This is the chassis of a carriage that is strapped to steel pipes of 168 mm and up and rolls round them. Measure from its centre at axle height: x along the pipe, y in the direction of travel, z up. Four stub axles with 16 mm shanks, 22 long, and 24 mm collars seat at x = ±89, y = ±85, z = 0, each drawn in by an M10 screw from x = ±61. Two columns with 26 mm collars and M12 studs stand at x = ±60, y = 0; their collars rest at z = 21.5 and their studs reach down to z = 7, undercut for the first 2.5 mm below the collar. A bar holder sits at z = 24 on M5 screws at x = 67 and 80, y = −43 and −73, and hooks over an edge at y = −70 between x = 36 and 56. A 23 mm chain passes at x = 0, about 62 mm before and behind the centre. Under the carriage a 1 mm guide band lies round the pipe, with 6 mm rails on it at x = −69 and 55, and a strap of chain at x = −47 whose hooks stand 10 mm off the pipe and whose claws stand about 21. Each wheel presses with about 600 N, in wet grit. Forty are needed a year.

Axles, columns and holder must keep their places on one stiff body. At 40 a year I sand-cast it in A356: a block would be mostly chips, and a weldment would warp around the bores.

One core hollows the underside and leaves a 7 mm deck. Round lugs at the corners carry the axles, with 26 mm spot faces and 16 mm bores. Between them, front and back walls stand at y = ±54, about 8 mm clear of the chain. The front wall steps out to −70 only under the holder.

Bosses of 28 mm under the columns give the M12 studs 12 mm of thread below their undercut; the deck alone would give 2. A milled arch of 80 mm radius rises to z = 6.5. A 168 mm pipe's crown lies at 0.7, so about 6 mm remains there, and 4 mm at the lower edges of the arch.

That is for a bare pipe; with 6 mm rails and a strap of chain the guide band would not pass on small ones. On a 168 mm pipe the column bosses and the front and back walls run 6.3 mm off the pipe; such rails stand 7 and would strike by 0.7 mm, and the strap's hooks stand 10 and would strike by 3.7. The strap's claws would strike the front and back walls on any pipe under about 640 mm, and from there to 760 mm they pass by about 1 mm at most. The base can't make that room: on 168 mm the claws would reach z = 22, into the deck, and the 6 mm rails 7.7, above the ends of the studs. So I ask the guide band's designer for a flat strap on every pipe under 760 mm, which stands no more than 5 mm off the pipe, buckle included, and for 168 mm also for 4 mm rails, which stand 5 as well. That leaves 1.3 mm; the arch's lower edges, with their 4 mm, are in the end walls, where only the 1 mm band passes.

The casting has 1.5 degrees of draft and 2 mm of stock on the deck, which is milled first and serves as the datum for column seats and axle bores.

The model, in build123d:

```python
"""Base."""

import functools
from build123d import *

EDGE = 0.5  # lead-in chamfers
DRAFT = 1.5
STOCK = 2  # left on the castings for machining
PITCH = {4: 0.7, 5: 0.8, 6: 1, 8: 1.25, 10: 1.5, 12: 1.75, 16: 2}
CLEAR = {4: 4.5, 5: 5.5, 6: 6.6, 8: 9, 10: 11}
WHEEL_Y = 85
BASE_X, BASE_Y, DECK, SKIRT = 91, 54, 24, -6  # the chain passes its front and back on a 150 mm pipe
HOLDER_PAD = (34, 70)  # the front wall stands out under the bar holder: from x, to -y
BASE_WALL, BASE_PARTING, CORE_PRINT = 7, 3.5, 30  # hollow underneath
LUG_IN, LUG_SEAT, LUG_SEAT_D, LUG_CORNER = 61, 89, 26, 5
LUG_R = DECK - BASE_PARTING
ARCH_R, ARCH_TOP, ARCH_STOCK = 80, 6.5, 4  # clears a 150 mm pipe
AXLE_D = 16
AXLE_IN = 22
COLUMN_X = 60
COLUMN_COLLAR = (26, 2.5)
COLUMN_BOSS_D, COLUMN_BOSS_Z = 28, 7
BAR_Y = -58
HOLDER_X = 48
HOLDER_SCREWS = [(x, y) for x in (19, 32) for y in (-15, 15)]
HOLDER_TAP = 10


def half_section(outside, inside=None):
    """Half the section of a turned piece, to be revolved about z."""
    inside = inside or [(0, outside[0][1]), (0, outside[-1][1])]
    with BuildSketch(Plane.XZ, mode=Mode.PRIVATE) as section:
        Polygon(*[(d / 2, z) for d, z in outside + inside[::-1]], align=None)
    return section.sketch


def tap_drill(m, pitch=None):
    return round(m - (pitch or PITCH[m]) + 0.01, 1)


def drill_depth(m, depth):
    return round(depth + 3 * PITCH[m], 1)


def sink(place, d, depth, above=0.0):
    """Cuts a round hole down from a plane, starting a little above it if asked."""
    with Locations(place):
        with Locations((0, 0, above)):
            Cylinder(d / 2, depth + above, align=(Align.CENTER, Align.CENTER, Align.MAX), mode=Mode.SUBTRACT)


def seat(place, d, depth):
    """Cuts a fitting bore with its lead-in."""
    sink(place, d, depth)
    with Locations(place):
        Cone(d / 2 - EDGE, d / 2 + EDGE, 2 * EDGE, align=(Align.CENTER, Align.CENTER, Align.MAX), mode=Mode.SUBTRACT)


def tapped(place, m, depth):
    """Cuts a blind thread and its drilled hole down from a plane."""
    sink(place, m, depth)
    sink(place, tap_drill(m), drill_depth(m, depth))


def facing(origin, normal):
    return Plane(origin, z_dir=normal)


def between_lugs(stock):
    """The plan of the two bays between the lugs, less the stock that is left for the mill."""
    with BuildSketch(mode=Mode.PRIVATE) as bays:
        for right, wall, side in ((LUG_IN, BASE_Y, 1), (HOLDER_PAD[0], BASE_Y, -1), (LUG_IN, HOLDER_PAD[1], -1)):
            with Locations(((right - LUG_IN) / 2, side * (wall + stock + WHEEL_Y))):
                RectangleRounded(right + LUG_IN - 2 * stock, 2 * WHEEL_Y, LUG_CORNER)
    return bays.sketch


@functools.cache
def base_pattern():
    """The outside of the base as it is cast: a deck with a round lug at each corner."""
    with BuildPart() as pattern:
        with BuildSketch(Plane.YZ):
            with Locations((0, SKIRT)):
                Rectangle(2 * WHEEL_Y - 10, DECK + STOCK - SKIRT, align=(Align.CENTER, Align.MIN))
            with Locations((0, BASE_PARTING)):
                Rectangle(2 * WHEEL_Y, LUG_R + STOCK, align=(Align.CENTER, Align.MIN))
            with Locations((-WHEEL_Y, BASE_PARTING), (WHEEL_Y, BASE_PARTING)):
                Circle(LUG_R)
            with Locations((0, ARCH_TOP - ARCH_R)):
                Circle(ARCH_R - ARCH_STOCK, mode=Mode.SUBTRACT)
        extrude(amount=BASE_X + 1, both=True)
        with BuildSketch(Plane.XY.offset(BASE_PARTING)):
            Rectangle(2 * BASE_X, 3 * WHEEL_Y)
            add(between_lugs(STOCK), mode=Mode.SUBTRACT)
        extrude(amount=DECK + STOCK, both=True, taper=DRAFT, mode=Mode.INTERSECT)
        with Locations((0, 0, SKIRT)):
            Box(2 * LUG_IN, 3 * WHEEL_Y, 20, align=(Align.CENTER, Align.CENTER, Align.MAX), mode=Mode.SUBTRACT)
    return pattern.part


@functools.cache
def base_core():
    """The hollow under the deck, round the bosses of the columns and the bar holder, with its print."""
    ceiling = DECK - BASE_WALL
    with BuildPart(mode=Mode.PRIVATE) as boss:
        revolve(half_section([(COLUMN_BOSS_D, COLUMN_BOSS_Z), (COLUMN_BOSS_D + 2, ceiling), (COLUMN_BOSS_D + 10, ceiling), (COLUMN_BOSS_D + 10, DECK)]), Axis.Z)
        fillet(boss.edges().filter_by(GeomType.CIRCLE).sort_by(SortBy.RADIUS)[1], 3)
    with BuildPart() as core:
        with BuildSketch(Plane.XY.offset(BASE_PARTING), mode=Mode.PRIVATE) as plan:
            RectangleRounded(2 * (BASE_X - BASE_WALL), 2 * (BASE_Y - BASE_WALL), 10)
        extrude(plan.sketch, amount=ceiling - BASE_PARTING, taper=2)
        fillet(core.edges().group_by(Axis.Z)[-1], 3)
        extrude(plan.sketch, amount=-CORE_PRINT, taper=2)
        with Locations((-COLUMN_X, 0), (COLUMN_X, 0)):
            add(boss.part, mode=Mode.SUBTRACT)
        with BuildSketch(Plane.XY.offset(DECK - 2 * BASE_WALL)):
            with Locations((HOLDER_X + HOLDER_SCREWS[-1][0], BAR_Y + HOLDER_SCREWS[-1][1])):
                SlotOverall(42, 16)
        extrude(amount=DECK, taper=-4, mode=Mode.SUBTRACT)
    return core.part


BASE_TAPS = [(HOLDER_X + x, BAR_Y + y) for x, y in HOLDER_SCREWS]

pattern, core = base_pattern(), base_core()
with BuildPart() as base:
    add(pattern)
    add(core, mode=Mode.SUBTRACT)
    with Locations((0, 0, DECK)):
        Box(300, 300, 10, align=(Align.CENTER, Align.CENTER, Align.MIN), mode=Mode.SUBTRACT)
    extrude(between_lugs(0), amount=40, both=True, mode=Mode.SUBTRACT)
    sink(facing((BASE_X + 1, 0, ARCH_TOP - ARCH_R), (1, 0, 0)), 2 * ARCH_R, 2 * BASE_X + 2)
    for side in (-1, 1):
        for y in (-WHEEL_Y, WHEEL_Y):
            spot = facing((side * LUG_SEAT, y, 0), (side, 0, 0))
            sink(spot, LUG_SEAT_D, 0, above=5)
            seat(spot, AXLE_D, AXLE_IN + 1)
            sink(spot, CLEAR[10], LUG_SEAT - LUG_IN + 1)
        foot = facing((side * COLUMN_X, 0, DECK), (0, 0, 1))
        seat(foot, *COLUMN_COLLAR)
        sink(foot, 12, DECK)
    for x, y in BASE_TAPS:
        if y < -BASE_Y:
            tapped(facing((x, y, DECK), (0, 0, 1)), 5, HOLDER_TAP)
        else:
            sink(facing((x, y, DECK), (0, 0, 1)), 5, 2 * BASE_WALL + 1)

result = base.part
```
